The blade motor of a robotic mower needs a housing that slides up and down by 35 mm in the chassis and keeps water out from below. Heights count from its underside, in mm.

The motor is 56 across and 52 high, weighs 330 g and stands upright, shaft down. It has a 22 pilot, 2 high, and four blind M4 holes on a circle of 42. Its shaft has its own seal. A blade shield hangs underneath on the same screws.

Six fixed ribs at radius 32.62 guide the housing. They span 47.5 to 99 at the lowest setting and 12.5 to 64 at the highest. Below them a wiper ring for 65 mm seals it, touching from 2.5 to 38. A drum lifts it at two opposite points, height 63, between radius 37 and 40.8, through upright slots, 6.4 wide at their foot. A roof limits the height to 84.

Loads: 24 N down in a jolt, and 0.14 N m from the motor. Underneath it's wet; the motor sheds about 9 W. 30,000 a year.

Guides and wiper both want a true cylinder, so the outside is 65 mm across with no draft at all. Two slides in the mould form it, and the draft goes on the inside: the wall grows from 2.4 mm at the rim to about 3.2 at the floor. The slides leave a seam down each side, under the wiper's lip too, where a step or flash would let water creep past and wear the lip. So between heights 2 and 39 they must meet within 0.03 mm and leave no flash. PP-GF30 hardly absorbs water and is stiff enough.

The motor alone would need a height of 55 mm. I make the cup 82, because at the lowest setting the ribs then still hold it over 34 mm, and it stays under the roof at the highest.

Two pins, 6 mm thick, reach out to a radius of 40.5 mm. They carry the lift and, in their slots, stop the cup from turning. With 12 N each they bend at about 4 MPa.

The floor is 3 mm thick. A groove in it, 1.1 mm deep, takes an O-ring of 1.5 mm cord outside the pilot and the screws, so one ring seals all five holes.

The part in CadQuery (millimetres):

```python
"""Motor cup. Its outside is parallel, for the fixed guide ribs and the wiper. The O-ring in its floor lies round the motor's pilot and screws."""

import math
import cadquery as cq

WALL = 3.0
DRAFT = 1.0
FINE = 0.6  # draft of ribs, bosses and bores
ROOT = 1.2
MOTOR_PILOT = 22
CUP_R = 32.5
CUP_HIGH = 82
CUP_PIN_Z = 63
CUP_PIN = 6
CUP_PIN_R = 40.5
SPINDLE_PCD = 42
SPINDLE_GROOVE = (24.5, 26.6, 1.1)


def tan(angle):
    return math.tan(math.radians(angle))


def turned(profile):
    """A solid of revolution about z from corners (r, z)."""
    return cq.Workplane("XZ").polyline(profile).close().revolve(360, (0, 0, 0), (0, 1, 0))


def cup_room():
    """The round at its floor stays clear of the motor's face."""
    top_r = CUP_R - 2.4
    floor_r = top_r - (CUP_HIGH - WALL) * tan(FINE)
    room = turned([(0, WALL), (floor_r, WALL), (top_r, CUP_HIGH), (0, CUP_HIGH)])
    return room.faces("<Z").edges().fillet(ROOT)


r0, r1, deep = SPINDLE_GROOVE
slope = deep * tan(DRAFT)

cup = turned([(0, 0), (CUP_R - 0.8, 0), (CUP_R, 1.5), (CUP_R, CUP_HIGH), (0, CUP_HIGH)])
pins = cq.Workplane("XZ", origin=(0, 0, CUP_PIN_Z)).circle(CUP_PIN / 2).extrude(CUP_PIN_R, both=True)
motor_holes = (
    cq.Workplane("XY")
    .circle((MOTOR_PILOT + 0.2) / 2)
    .polarArray(SPINDLE_PCD / 2, 45, 360, 4)
    .circle(4.4 / 2)
    .extrude(WALL)
)
groove = turned([(r0, WALL - deep), (r1 - slope, WALL - deep), (r1, WALL), (r0 - slope, WALL)])

result = cup.union(pins).cut(cup_room()).cut(motor_holes).cut(groove)
```
